- Housing for the drive that turns a lidar in front of a sealed case.
- Datum: the case's front face, z forward on the shaft's axis.
- Case: 58.1 mm bore through a 6 mm wall, and four M3 threads right through it on a 67 mm circle at 45 degrees. A 58 x 1.5 mm O-ring lies in a seat 62.2 mm across and 1.2 mm deep.
- Front bearing, 20 x 32 x 7 mm, from z 0 to 7.
- Motor stator, 50 mm across, from z -14 to -4, its windings 3 mm longer at each end and 46 mm across.
- A cap with a 50 mm spigot closes the rear at z -24 and holds the rear bearing, of the same size as the front one, from z -27 to -20. It has four M2 screws on a 54 mm circle at 45 degrees and a 2 mm dowel at x -27.
- Lip seal, 35 x 42 x 4 mm, in front. The shaft is 23 mm across from z 7 to 10, then widens to 35 mm for the seal. A disc turns with its rear face at z 17.
- Load: 1 kg, 100 mm ahead, at 3 g.
- IP67.

The two bearings sit in different parts, so what matters is that they line up. The 50 mm bore that holds the stator also centres the cap. It is turned in the same chucking as the front bearing's seat and the 58 mm spigot, so all three share one axis. The material is 6061-T6, anodised.

The bearing's seat is 31.98 mm, a light press, against a 2 mm shoulder. The load puts about 135 N on this bearing, which the shoulder and seat hardly notice. At z -4 the bore steps down to 47 mm: the stator stops there and its windings still clear.

In front, a 76 mm flange, 16 mm long, covers the O-ring's seat and squeezes the ring by a fifth. Its screw heads sit in counterbores 5.5 mm deep, clear of the turning disc. The 42 mm seal seat is cut from this side. The M3 screws stand outside the O-ring, and their threads go right through the case's wall, so water could follow them in: they are set in threadlocker, which seals them.

The M2 threads leave only 1 mm of metal on each side in the 4 mm wall, so they are tightened lightly.

The model, in FreeCAD:

```python
"""Nose."""

import math

import FreeCAD as App
import Part
from FreeCAD import Vector

M3_CLEAR = 3.4
M3_HEAD_BORE = 6
SMALL_DOWEL = 2
DOWEL_PLAY = 0.02
NOSE_D, NOSE_LONG, SPIGOT_D, SPIGOT_LONG, NOSE_GRIP = 76, 16, 58, 24, 10.5
NOSE_SCREWS = [(33.5 * math.cos(a), 33.5 * math.sin(a)) for a in map(math.radians, (45, 135, 225, 315))]
BEARING_D = 32
BEARING_WIDE = 7
BEARING_SEAT = BEARING_D - 0.02
SEAL_D = 42
SEAL_WIDE = 4
TORQUE_D = 50
TORQUE_Z = (-14, -4)
CAP_DOWEL_AT = (-27, 0)
CAP_SCREWS = [(27 * math.cos(a), 27 * math.sin(a)) for a in map(math.radians, (45, 135, 225, 315))]


def half_section(profile):
    """The (radius, z) profile of a round piece, ready to revolve about z."""
    points = [Vector(r, 0, z) for r, z in profile]
    return Part.Face(Part.makePolygon(points + points[:1]))


NOSE_OUTSIDE = [(SPIGOT_D / 2 - 0.8, -SPIGOT_LONG), (SPIGOT_D / 2, 0.8 - SPIGOT_LONG), (SPIGOT_D / 2, 0), (NOSE_D / 2 - 0.3, 0), (NOSE_D / 2, 0.3),
                (NOSE_D / 2, NOSE_LONG - 0.5), (NOSE_D / 2 - 0.5, NOSE_LONG)]
NOSE_FRONT_BORE = [(SEAL_D / 2 + 0.5, NOSE_LONG), (SEAL_D / 2, NOSE_LONG - 0.5), (SEAL_D / 2, NOSE_LONG - SEAL_WIDE), (18.5, NOSE_LONG - SEAL_WIDE), (18.5, 9), (14.5, 9)]
NOSE_REAR_BORE = [(TORQUE_D / 2 + 0.4, -SPIGOT_LONG), (TORQUE_D / 2, 0.4 - SPIGOT_LONG), (TORQUE_D / 2, TORQUE_Z[1]), (23.5, TORQUE_Z[1]), (23.5, 0),
                  (BEARING_D / 2 + 0.5, 0), (BEARING_SEAT / 2, 0.5), (BEARING_SEAT / 2, BEARING_WIDE), (14.5, BEARING_WIDE)]
CAP_THREAD, CAP_HOLE_DEEP = 7, 5.5

nose = half_section(NOSE_OUTSIDE + NOSE_FRONT_BORE + NOSE_REAR_BORE[::-1]).revolve(Vector(0, 0, 0), Vector(0, 0, 1), 360)

holes = []
for x, y in NOSE_SCREWS:
    holes.append(Part.makeCylinder(M3_CLEAR / 2, NOSE_LONG + 2, Vector(x, y, -1)))
    holes.append(Part.makeCylinder(M3_HEAD_BORE / 2, NOSE_LONG - NOSE_GRIP + 1, Vector(x, y, NOSE_GRIP)))
for x, y in CAP_SCREWS:
    holes.append(Part.makeCylinder(1, CAP_THREAD + 1, Vector(x, y, -SPIGOT_LONG - 1)))
holes.append(Part.makeCylinder((SMALL_DOWEL + DOWEL_PLAY) / 2, CAP_HOLE_DEEP + 1, Vector(*CAP_DOWEL_AT, -SPIGOT_LONG - 1)))

for hole in holes:
    nose = nose.cut(hole)

result = nose
Part.show(result)
```
